- Carries the idler of a toothed belt, and is shifted along a slot to tension that belt.
- Datum: the outer face of a 1.5 mm steel web; distances run outward from it.
- The web has an upright slot, 3.4 wide. An M3 × 6 screw comes through from behind.
- The belt's middle runs 14.4 out. The idler turns on two ball bearings, 5 mm bore, 8.5 wide over their inner rings. The rings are 7 across and stand 0.1 proud of the idler at each side.
- The belt pulls sideways with 22 N at rest, and with up to 52 N when it drives its load down with 26 N.
- The idler must come off for service. Dry, indoors; 1,500 a year.

All its surfaces share one axis, so it is turned from bar in one chucking and tapped from the other end. Stainless 303 cuts cleanly and needs no plating, which would spoil the fit in the bearings.

- **Foot:** 9 mm across and 10.15 mm long, which puts the belt's middle at 14.4 mm. It bears 2.8 mm wide on each side of the slot.
- **Clamping:** an M3 thread 6 mm deep takes the 4.5 mm of screw that passes the web. At a friction of 0.15 the joint needs 52/0.15 = 350 N of clamp to hold the tension, which an M3 screw gives easily.
- **Journal:** 4.96 mm, a sliding fit in the 5 mm bores. Bending at the shoulder is 52 × 4.25/12 = 18 MPa.
- **Retention:** a 4 mm groove for an E-clip leaves about 0.2 mm of end play, so the idler comes off without a press.

The part in build123d (millimetres):

```python
"""Idler axle."""

from build123d import *

BAY_X = 13
THICK_SHEET = 1.5
TAP_DRILL, TAP_RUN_OUT = {3: 2.5, 4: 3.3}, 2
CAGE = 73.1  # half the room between the walls
BELT_X = -80
WALL_STANDOFF = 4
MOTOR_X = BAY_X - CAGE - WALL_STANDOFF  # the motor's face, on the web of the lift frame
LIFT_WEB_X = MOTOR_X - THICK_SHEET
IDLER_W, AXLE_D, CLIP_GROOVE, CLIP_T, AXLE_THREAD, AXLE_CHAMFER = 8.5, 4.96, 4, 0.7, 6, 0.3
ON_BASE = (Align.CENTER, Align.CENTER, Align.MIN)


def level(z):
    """Sketch plane with x and y."""
    return Plane.XY.offset(z)


def outline(*points, mode=Mode.ADD):
    """A polygon in the open sketch, whichever way round its corners are given."""
    turn = sum(a[0] * b[1] - a[1] * b[0] for a, b in zip(points, points[1:] + points[:1]))
    Polygon(*(points if turn > 0 else points[::-1]), align=None, mode=mode)


def blind_thread(plane, d, points, depth):
    """Tapped holes into the plane's +z side, each with the drill's run-out under it, in the open part."""
    with Locations(*[plane.location * Pos(*p) for p in points]):
        Cylinder(d / 2, depth, align=ON_BASE, mode=Mode.SUBTRACT)
        Cylinder(TAP_DRILL[d] / 2, depth + TAP_RUN_OUT, align=ON_BASE, mode=Mode.SUBTRACT)


def axle_profile(steps):
    """Radius and height along an axle of (diameter, length) steps that ends in a groove for an E-clip."""
    points, z = [], 0
    for d, length in [*steps, (CLIP_GROOVE, CLIP_T + 0.05), (AXLE_D, 1.2)]:
        points += [(d / 2, z), (d / 2, z := z + length)]
    return points[:-1] + [(AXLE_D / 2, z - AXLE_CHAMFER), (AXLE_D / 2 - AXLE_CHAMFER, z)]


IDLER_STEPS = [(9, LIFT_WEB_X - BELT_X - IDLER_W / 2), (AXLE_D, IDLER_W + 0.15)]
steps = IDLER_STEPS

profile = axle_profile(steps)
with BuildPart() as part:
    with BuildSketch(Plane.XZ):
        outline((0, 0), *profile, (0, profile[-1][1]))
    revolve(axis=Axis.Z)
    blind_thread(level(0), 3, [(0, 0)], AXLE_THREAD)

result = part.part
```
